The upper hand holds and pushes a mop by this part, and the mop hangs from it in the cupboard. It closes the top of a steel tube, 25.4 mm across. Measured down from the tube's end, the first 2 mm are rolled in to 24.4 mm, and a bead 5 mm wide and 0.9 mm deep is centred at 8 mm. The hand leans on the part with up to 100 N along the pole and also pulls on it, often wet, and it must not come off or turn loosely. An ordinary wall hook has to pass through it. 200,000 are needed a year.

I mould the grip in polypropylene, which is tough and lets a snap ring be stripped off its core. It is 110 mm long and 29.6 mm across, and the tube goes 50 mm into it.

The bore is drafted and grips the tube on two short lands, with 0.09 mm of interference, so it presses on without being hard all the way. A 0.5 mm ring snaps into the bead and holds against the pull. The bore narrows over its last 2.8 mm, and the tube's rolled-in end wedges there when the hand leans on the grip. The flat shoulder behind it barely overlaps the tube, so the 100 N needs a test.

Towards the top the grip flattens to a tab 8 mm thick, with a hole of 21 x 13 mm for the hook. Shallow rings and 0.8 mm thumb dimples help a wet hand. Split halves form these and open before the core is drawn.

The model, in CadQuery:

```python
"""Top grip. Heights run up from its open lower end; the tube's end lies at GRIP_BORE_L."""

from math import radians, tan
import cadquery as cq

DRAFT, DEEP_DRAFT, SHUT_DRAFT = 1, 0.6, 3
OUTER_D = 25.4
GRIP_D = 29.6
GRIP_L = 110
TAB_T = 8
GRIP_RINGS = (5.5, 8.5, 81, 84)
GRIP_DIMPLES = (23, 43)
DIMPLE, DIMPLE_R, HANG_W, HANG_H, HANG_Z = 0.8, 35, 21, 13, 100.3
GRIP_BORE_L = 50
LAND = 2.8
BEAD_AT = 8
BEAD_W = 5
CATCH_H = 0.5


def slope(length, angle=DEEP_DRAFT):
    return length * tan(radians(angle))


def both_sides(half):
    return half + [(-x, y) for x, y in reversed(half) if x]


def turned(profile):
    """A body of revolution about z through (radius, z)."""
    return cq.Workplane("XZ").polyline(profile).close().revolve(360, (0, 0, 0), (0, 1, 0))


def across(corners, reach=200):
    """An outline in (y, z), drawn out far to both sides of the YZ plane."""
    return cq.Workplane("YZ", origin=(-reach, 0, 0)).polyline(corners).close().extrude(2 * reach)


def tube_seat(depth, taper):
    """A drafted bore for the outer tube, from its floor: it grips at both ends, and a ring snaps into the tube's bead."""
    seat, edge = OUTER_D / 2 - 0.045, BEAD_AT - BEAD_W / 2 + 0.1
    ring = [(seat + slope(LAND, DRAFT), edge), (OUTER_D / 2 - CATCH_H, edge + 0.5), (OUTER_D / 2 - CATCH_H + 0.1, edge + 1.5), (seat, edge + BEAD_W - 0.5)]
    mouth = [(seat + slope(depth - BEAD_AT - BEAD_W - LAND, taper), depth - LAND - 3), (seat, depth - LAND - 0.5), (seat + slope(LAND, DRAFT), depth - 0.5), (seat + 0.4, depth)]
    return turned([(0, 0), (seat - 0.3, 0), (seat, edge - LAND), *ring, *mouth, (0, depth)])


def grip_bore():
    room = OUTER_D / 2 - 0.55
    seat = tube_seat(GRIP_BORE_L, DRAFT).rotate((0, 0, 0), (0, 1, 0), 180).translate((0, 0, GRIP_BORE_L))
    return (
        turned([(0, GRIP_L - 18.5), (room - 0.45, GRIP_L - 18.5), (room, GRIP_BORE_L), (0, GRIP_BORE_L)])
        .union(seat)
        .intersect(across(both_sides([(1.4, GRIP_L - 18.2), (20, GRIP_L - 31), (20, -1)])))
    )


r = GRIP_D / 2
grip = (
    turned([(0, 0), (r - 0.8, 0), (r + 0.6, 0.5), (r + 0.6, 2), (r, 3), (r, GRIP_L + 0.1), (0, GRIP_L + 0.1)])
    .edges(">Z")
    .fillet(6)
)

# flat tab at the top, with rounded shoulders and corners
tab = (
    across(both_sides([(0, GRIP_L), (TAB_T / 2, GRIP_L - 0.2), (TAB_T / 2, GRIP_L - 17.5), (20, GRIP_L - 28.5), (20, -1)]))
    .edges("|X").edges(">>Z[-3]").fillet(5)
    .edges("|X").edges(">>Z[-2]").fillet(2)
)
grip = grip.intersect(tab).cut(grip_bore())

# the rings and thumb dimples that are sunk into the grip
for z in GRIP_RINGS:
    grip = grip.cut(cq.Solid.makeTorus(GRIP_D / 2 + 0.4, 0.8, cq.Vector(0, 0, z), cq.Vector(0, 0, 1)))
for z in GRIP_DIMPLES:
    center = cq.Vector(0, DIMPLE - GRIP_D / 2 - DIMPLE_R, z)
    grip = grip.cut(cq.Solid.makeTorus(DIMPLE_R - 7, 7, center, cq.Vector(1, 0, 0)))

# hanging hole
hole = (
    cq.Workplane("XZ", origin=(0, 0, HANG_Z))
    .placeSketch(cq.Sketch().rect(HANG_W, HANG_H).vertices().fillet(5.5))
    .extrude(r, both=True, taper=-SHUT_DRAFT)
)

result = grip.cut(hole)
```
